This housing joins a robot's forearm to its roll reducer and holds the gears between them, in oil. Datum: rear face, x forward on the roll axis.

- Rear: forearm end, 244 mm across, twenty M10 threads on a 206 circle, 8 mm dowels 104 above and below the axis. A motor plate takes four M8 at ±28 across, ±66 up.
- Front, x = 170: reducer flange 226 across, spigot 184 × 45, drilled for the same twenty screws and for two M6 keeper screws 103 above and below the axis.
- Two 108 mm wheels on the axis, x = 80 to 122. Their 40 mm pinions lie 70 to each side, each on two 6204 bearings at x = 19 and 66, with 52 × 7 seals at the rear.
- Hollow shaft: 6007 bearing at x = 46, 58 × 10 seal at x = 31.
- Side flat for a gauge arm: x = 147, radius 114, two M5 20 apart.

Loads at peak: 5.6 kN m bending, 3 kN m roll torque. 1,500 a year.

The housing is a thick ring with a heavy floor. I cast it in ductile iron in a sand mould, floor up and round one core, and machine the seats.

The pinions' tips reach a radius of 90 mm, so the room has 93. The outside grows from 226 mm at the reducer to 244 at the forearm and continues both. Twenty 11 mm holes run through the wall between, with 3 to 4.5 mm of iron left beside them at the thinnest places. They are 170 mm long, so they are drilled from both ends. Their screws clamp reducer, body and forearm together: 20 × 40 kN × 0.103 m × 0.15 = 12 kN m of friction, against 3.

The floor is 53 mm thick in the middle, where it holds the hollow shaft's bearing and seal. Two 68 mm bosses stand 24 mm forward of it, which puts the pinions' front bearings close behind the wheels. An M14 filler on top and a drain below serve the oil room.

CAD program (CadQuery, mm):

```python
"""Wrist body. Here x runs rearward from the wrist centre, and the rear face lies at 565: the brief's x is 565 less this one."""

import math
import cadquery as cq

CENTRE = ((0, 0),)
PITCH = {5: 0.8, 6: 1, 8: 1.25, 14: 1.5}
DRILL_POINT, LEAD_IN, SEAL_LEAD = 140, 0.5, 1.2
LIGHT_STOCK = 3  # on the wrist's castings
A4_KEEPERS = ((0, 103), (0, -103))  # they keep the wrist shut while it is off the arm
BEARINGS = {"6204": (20, 47, 14), "6007": (35, 62, 14)}
SHAFT_Y = 2 * (18 + 52) / 2
PINION_SEAL = (20, 52, 7)
TAIL_SEAL = (35, 58, 10)
WRIST_JOINT = 565
WRIST_DOWELS = ((0, 104), (0, -104))
BODY_FRONT, BODY_FLOOR, BODY_BORE = 395, 512, 184
TAIL_SEAL_X = 529
TAIL_SLIP, TAIL_FLOAT = 0.02, 1  # the bearing at the hollow shaft's front end, outside this housing, alone locates it; the 6007's outer ring slides in a G7 seat, with this gap behind it
PAIR_L, SPACER_L = 40, 12  # their difference, 28, is the width of two 6204 bearings
PINION_BOSS_X, PINION_BOSS_D, PINION_PAIR_X, PINION_SPACER_L = 488, 68, 492, 33  # each pinion's bearings stand 47 apart, close behind the wheels
PINION_CLIP_X, BORE_CLIP = PINION_PAIR_X + PAIR_L - SPACER_L + PINION_SPACER_L, (49.5, 1.85)  # groove for DIN 472 47
A4_HOLDER_BOLTS = ((-10, 0), (10, 0))
MOTOR_PLATE_BOLTS = ((28, 66), (-28, 66), (-28, -66), (28, -66))

FRONT = cq.Plane((BODY_FRONT, 0, 0), (0, 1, 0), (-1, 0, 0))
REAR = cq.Plane((WRIST_JOINT, 0, 0), (0, 1, 0), (1, 0, 0))
DRAIN = cq.Plane((490, 0, -116), (1, 0, 0), (0, 0, -1))
FILLER = cq.Plane((490, 0, 116), (1, 0, 0), (0, 0, 1))
A4_HOLDER_AT = cq.Plane((418, 114, 0), (1, 0, 0), (0, 1, 0))


def turn(profile):
    """Revolves corners (x, radius) about the x axis."""
    return cq.Workplane("XY").polyline(profile).close().revolve(360, (0, 0, 0), (1, 0, 0))


def turn_rounded(profile, corner, radius):
    """The same, with one corner of the profile rounded."""
    sketch = (
        cq.Sketch()
        .polygon([*profile, profile[0]])
        .vertices(cq.selectors.NearestToPointSelector((*corner, 0)))
        .fillet(radius)
    )
    return cq.Workplane("XY").placeSketch(sketch).revolve(360, (0, 0, 0), (1, 0, 0))


def stepped_holes(plane, points, d, depth, drill, drill_depth):
    """Holes of diameter d, with the drill's smaller hole and point beyond."""
    tip = drill / 2 / math.tan(math.radians(DRILL_POINT / 2))
    hole = (
        cq.Workplane("XZ")
        .polyline([
            (0, 1), (d / 2, 1), (d / 2, -depth), (drill / 2, -depth),
            (drill / 2, -drill_depth), (0, -drill_depth - tip),
        ])
        .close()
        .revolve(360, (0, 0, 0), (0, 1, 0))
        .val()
    )
    return cq.Workplane(plane).pushPoints(points).eachpoint(lambda loc: hole.moved(loc), True)


def tapped(plane, points, d, depth):
    pitch = PITCH[d]
    return stepped_holes(plane, points, d, depth, d - pitch, depth + 2 * pitch)


# wrist body skin
body = turn_rounded(
    [
        (BODY_FRONT - LIGHT_STOCK, 0),
        (BODY_FRONT - LIGHT_STOCK, 113),
        (450, 120),
        (WRIST_JOINT + LIGHT_STOCK, 122),
        (WRIST_JOINT + LIGHT_STOCK, 0),
    ],
    (450, 120),
    200,
)

# wrist body room, with the pinion bosses left standing on its floor
r, floor = BODY_BORE / 2, BODY_FLOOR - LIGHT_STOCK
room = turn_rounded(
    [(360, 0), (360, r - 3), (438, r - 3), (442, r + 1), (floor, r + 1), (floor, 0)],
    (floor, r + 1),
    3,
)
bosses = (
    cq.Workplane("YZ", origin=(PINION_BOSS_X, 0, 0))
    .pushPoints([(-SHAFT_Y, 0), (SHAFT_Y, 0)])
    .circle(PINION_BOSS_D / 2)
    .extrude(BODY_FLOOR - PINION_BOSS_X)
)
body = body.cut(room.cut(bosses))

# front face and rear face
body = body.cut(cq.Workplane(FRONT).circle(120).extrude(5))
body = body.cut(cq.Workplane(REAR).circle(128).extrude(5))

# reducer seat
body = body.cut(turn([
    (BODY_FRONT - 1, 0),
    (BODY_FRONT - 1, r + SEAL_LEAD),
    (BODY_FRONT, r + SEAL_LEAD),
    (BODY_FRONT + SEAL_LEAD, r),
    (BODY_FRONT + 48, r),
    (BODY_FRONT + 48, 0),
]))

# floor, hollow shaft seat and tail seal seat
shaft_r = (BEARINGS["6007"][1] + TAIL_SLIP) / 2
shaft_end = BODY_FLOOR + BEARINGS["6007"][2] + TAIL_FLOAT
tail_r = TAIL_SEAL[1] / 2
body = body.cut(turn([
    (BODY_FLOOR - 5, 0),
    (BODY_FLOOR - 5, 35),
    (BODY_FLOOR, 35),
    (BODY_FLOOR, shaft_r + LEAD_IN),
    (BODY_FLOOR + LEAD_IN, shaft_r),
    (shaft_end, shaft_r),
    (shaft_end, 27),
    (TAIL_SEAL_X, 27),
    (TAIL_SEAL_X, tail_r),
    (WRIST_JOINT - LEAD_IN, tail_r),
    (WRIST_JOINT, tail_r + LEAD_IN),
    (WRIST_JOINT + 1, tail_r + LEAD_IN),
    (WRIST_JOINT + 1, 0),
]))

# A4 and A5 pinion bores: way, bearing seat, circlip groove and seal seat
bearing_r, seal_r = BEARINGS["6204"][1] / 2, PINION_SEAL[1] / 2
seal_x = WRIST_JOINT - PINION_SEAL[2]
pinion_bore = turn([
    (PINION_BOSS_X - 2, 0),
    (PINION_BOSS_X - 2, 21),
    (PINION_PAIR_X, 21),
    (PINION_PAIR_X, bearing_r),
    (PINION_CLIP_X, bearing_r),
    (PINION_CLIP_X, BORE_CLIP[0] / 2),
    (PINION_CLIP_X + BORE_CLIP[1], BORE_CLIP[0] / 2),
    (PINION_CLIP_X + BORE_CLIP[1], bearing_r),
    (seal_x - LEAD_IN, bearing_r),
    (seal_x, bearing_r + LEAD_IN),
    (seal_x, seal_r),
    (WRIST_JOINT - SEAL_LEAD, seal_r),
    (WRIST_JOINT, seal_r + SEAL_LEAD),
    (WRIST_JOINT + 1, seal_r + SEAL_LEAD),
    (WRIST_JOINT + 1, 0),
])
for y in (-SHAFT_Y, SHAFT_Y):
    body = body.cut(pinion_bore.translate((0, y, 0)))

# screw holes
body = body.cut(
    cq.Workplane("YZ", origin=(BODY_FRONT - 1, 0, 0))
    .polarArray(103, 9, 360, 20)
    .circle(11 / 2)
    .extrude(WRIST_JOINT - BODY_FRONT + 2)
)

# keeper threads, plate threads and dowel holes
body = body.cut(tapped(FRONT, A4_KEEPERS, 6, 15))
body = body.cut(tapped(REAR, MOTOR_PLATE_BOLTS, 8, 16))
body = body.cut(stepped_holes(REAR, WRIST_DOWELS, 8, 10, 7.7, 11.5))

# drain and filler
for plane in (DRAIN, FILLER):
    body = body.cut(cq.Workplane(plane).circle(22 / 2).extrude(6))
    body = body.cut(tapped(plane, CENTRE, 14, 28))

# holder seat and threads
body = body.cut(cq.Workplane(A4_HOLDER_AT).circle(50 / 2).extrude(6))
body = body.cut(tapped(A4_HOLDER_AT, A4_HOLDER_BOLTS, 5, 11))

result = body
```
